In a robot vacuum, air reaches the blower from a duct above it. The blower stands on rubber mounts and trembles slightly; the duct is fixed. The joint between them must not leak, or suction is lost.

Requirements, measured from the blower's axis and top face:
- Blower inlet: 32 mm in diameter, in a flat top 64 mm across.
- Duct: flat underside 1.0 mm above the blower, with a 32 mm hole on the same axis. It is 48 mm wide there.
- Pressure difference: up to 1,400 Pa.
- The joint must take up small errors in height and pass on little vibration.
- Nothing may reach into the air stream.
- Filtered, dry air; 50,000 machines a year, one joint in each.

Two flat faces that move against each other call for something soft between them. I use a foam ring: it seals at low pressure, follows the blower's trembling and needs no groove in either part.

It is 1.5 mm thick in a 1.0 mm gap, so a third of it is squeezed away. If the gap comes out 0.3 mm too wide, the foam still touches both faces.

The hole is 33 mm, 0.5 mm clear of the inlet all round, so a ring stuck on slightly off centre stays out of the air. The outside is 44 mm. That leaves a sealing width of 5.5 mm and keeps the ring within the 48 mm duct.

A flat ring like this is cut from sheet on a steel-rule die.

The model, in CadQuery:

```python
"""Blower gasket."""

import cadquery as cq

BLOWER_EYE = 32

ring = (
    cq.Workplane("XY")
    .circle((BLOWER_EYE + 12) / 2)
    .circle((BLOWER_EYE + 1) / 2)
    .extrude(1.5)
)

result = ring
```
